This is the upper edge of a welded wire basket, and the place where the user takes hold to pull it out. Heights are from the slides' centre line, y is rearward from their noses, x from the middle.

It joins the ends of six uprights of 5 mm wire. Four of them stand at x ±93.5, at y -5 and y 532, and end at 83.5 mm. One is at the middle of the back, also 83.5 mm high. The one at the middle of the front ends at 53.5 mm, to leave the front low for the hand. A second rim lies below, its top at 41 mm.

The frame's legs are 271 mm apart inside. The pull is up to 30 N, anywhere along the front. The basket is chrome plated, handled daily and washed. The bender should need one radius for the whole piece. 60,000 a year.

The rim is one closed loop of 5 mm S355 wire, CNC bent, butt welded on its straight back and chrome plated with the basket. It lies on the ends of the uprights, so its centre line follows them: 250 × 537 mm, at 86 mm. Outside it is 255 mm wide, 8 mm clear of each leg.

At the front it dips 30 mm to meet the short upright. The dip's bottom has about 122 mm of straight wire, enough for four fingers, and 12 mm of air above the rim below. It is back at full height by x 88, so the uprights at 93.5 mm meet straight wire and weld square.

All bends have a 10 mm centre-line radius: one tool, and 7.5 mm inside, 1.5 times the wire.

A 30 N pull halfway between two uprights gives at most 30 × 93.5 / 4 / 12.3 = 57 MPa.

The model, in OpenSCAD:

```openscad
// Lower top rim.

$fn = 96;

LOWER = 0;
// front and back, width
BASKET_YS = [[-5, 532], [-1, 514]];
BASKET_WS = [250, 240];
RIM_D = 5;
RIM_Z = 86;
RIM_R = 10;
DIP = 30;
DIP_TOP_X = 82;
DIP_FOOT_X = 67;

function unit(v) = v / norm(v);

// Circle of points around p, square to the direction t, which is never vertical.
function ring(p, t, diameter) =
    let (side = unit(cross([0, 0, 1], t)), up = cross(t, side))
    [for (k = [0 : $fn - 1])
        let (a = 360 * k / $fn)
        p + diameter / 2 * (cos(a) * side + sin(a) * up)];

// Rings along the arc that rounds corner b on the way from a to c.
function bend(a, b, c, radius, diameter) =
    let (
        t = unit(b - a),
        out = unit(c - b),
        angle = acos(t * out),
        n = unit(out - (out * t) * t),
        start = b - radius * tan(angle / 2) * t,
        steps = ceil($fn * angle / 360)
    )
    [for (i = [0 : steps])
        let (f = angle * i / steps)
        ring(
            start + radius * (sin(f) * t + (1 - cos(f)) * n),
            cos(f) * t + sin(f) * n,
            diameter
        )];

// Half a rim, from the middle of its back to the middle of its front, and its mirror image.
module wire(corners, radius, diameter) {
    half = [for (i = [1 : len(corners) - 2])
        each bend(corners[i - 1], corners[i], corners[i + 1], radius, diameter)];
    mirrored = [for (i = [len(half) - 1 : -1 : 0])
        [for (p = half[i]) [-p.x, p.y, p.z]]];
    rings = concat(half, mirrored);
    count = len(rings);

    polyhedron(
        points = [for (r = rings) each r],
        faces = [for (i = [0 : count - 1], k = [0 : $fn - 1])
            let (
                this = i * $fn,
                next = ((i + 1) % count) * $fn,
                m = (k + 1) % $fn
            )
            each [
                [this + k, next + k, next + m],
                [this + k, next + m, this + m]
            ]],
        convexity = 4
    );
}

// Corners of half a rim, which is butt welded in the middle of its back.
function loop(tier, z, dip = []) =
    let (
        x = BASKET_WS[tier] / 2,
        front = BASKET_YS[tier][0],
        back = BASKET_YS[tier][1]
    )
    concat(
        [[0, back, z], [x, back, z], [x, front, z]],
        [for (d = dip) [d[0], front, z - d[1]]]
    );

module top_rim(tier) {
    wire(
        loop(tier, RIM_Z, dip = [[DIP_TOP_X, 0], [DIP_FOOT_X, DIP], [0, DIP]]),
        RIM_R,
        RIM_D
    );
}

top_rim(LOWER);
```
